Grit and air at up to 10 bar pass through a hollow spindle turning at 75 rpm. This replaceable part keeps them off the spindle and gives the seals behind it a surface to run on. Positions run rearward from the spindle's front end.

- Spindle: bore 29 mm, widening from 96.5 to 30.8 mm at 98 and on to the rear end; O-ring in the bore at 31 to 34; rear end at 101.5, crossed by a slot 30.2 mm wide and 2.5 deep.
- Ahead: a gasket, bore 29.2 mm, from −2 to 0, then a cup with a 25.5 mm mouth.
- Lip seal for a 35 mm shaft at 102.5 to 109.5; felt for the same shaft up to 114.5.
- A leather washer, bore 28.5 mm, presses forward on the rear end at 116 with 70 N.
- A fixed liner, 29 mm outside and 25 mm bore, reaches in to 113.
- Clear passage: 25 mm.
- Fitted and drawn out from the rear; turns with the spindle.
- 300 a year.

Grit inside and dusty seals outside both call for a hard surface, so the sleeve is 42CrMo4, hardened right through to 54 HRC. It is turned first and hung in the quench to limit bowing; the outside is then ground between centres.

It is 117.5 mm long. The front 100.5 mm is 28.95 mm across, an easy slide in the spindle with a wall of 2 mm round the 25 mm passage. Its nose stands 1.5 mm past the spindle, so most of the gasket's bore is lined as well. A lead-in there passes the O-ring.

At the floor of the spindle's slot it steps up to the 35 mm seal track. Two flats, 30 mm apart, fit the slot and turn the sleeve; the step stops it from going further forward.

The rear mouth is 30 mm, to take the liner's nose with 0.5 mm a side. It narrows to 25 mm over a 9 mm cone, so grit meets no step, and the cone lies under the thick track. The flat rear end, just under 2 mm wide, is the leather's running face.

CAD program (CadQuery, mm):

```python
"""Wear sleeve. z runs rearward from its own front end, which lies 1.5 mm ahead of the spindle's.
The stations below, whose names end in _Z, count from a point 29 mm behind the spindle's front end.
"""

import cadquery as cq

GASKET_GAP = 2
TRACK_D = 35  # the lip seal and the felt run on it
BLAST_BORE, SPINDLE_BORE = 25, 29
SPINDLE_Z = -29
HEAD_SEAT_Z = SPINDLE_Z - GASKET_GAP
DRIVE_Z = 70
DRIVE_AF = 30
DRIVE_FLAT_L = 3.5
DRIVE_FLAT_R = 0.5
SLEEVE_Z, SLEEVE_END_Z, SLEEVE_D, SLEEVE_FILLET_R = HEAD_SEAT_Z + 0.5, 87, SPINDLE_BORE - 0.05, 0.5
BELL_D, BELL_Z, BELL_END_Z = 30, 73, 82  # its mouth takes the liner's nose, and narrows without a step where the wall is thickest

stations = cq.Workplane("XZ", origin=(0, 0, -SLEEVE_Z))

sleeve = (
    stations
    .moveTo(BLAST_BORE / 2, SLEEVE_Z)
    .lineTo((SLEEVE_D - 1) / 2, SLEEVE_Z)
    .lineTo(SLEEVE_D / 2, SLEEVE_Z + 1.5)
    .lineTo(SLEEVE_D / 2, DRIVE_Z - SLEEVE_FILLET_R)
    .tangentArcPoint((SLEEVE_D / 2 + SLEEVE_FILLET_R, DRIVE_Z), relative=False)
    .lineTo(TRACK_D / 2 - 0.5, DRIVE_Z)
    .lineTo(TRACK_D / 2, DRIVE_Z + 0.5)
    .lineTo(TRACK_D / 2, SLEEVE_END_Z - 1.5)
    .lineTo((TRACK_D - 1) / 2, SLEEVE_END_Z)
    .lineTo(BELL_D / 2 + 0.2, SLEEVE_END_Z)
    .lineTo(BELL_D / 2, SLEEVE_END_Z - 0.2)
    .lineTo(BELL_D / 2, BELL_END_Z)
    .lineTo(BLAST_BORE / 2, BELL_Z)
    .close()
    .revolve(360, (0, 0), (0, 1))
)

drive_flats = (
    cq.Workplane("XZ", origin=(0, 0, -SLEEVE_Z))
    .pushPoints([(side * (DRIVE_AF + TRACK_D) / 2, DRIVE_Z) for side in (-1, 1)])
    .rect(TRACK_D, 2 * DRIVE_FLAT_L)
    .extrude(TRACK_D / 2, both=True)
    .edges("|Y")
    .fillet(DRIVE_FLAT_R)
)

result = sleeve.cut(drive_flats)
```
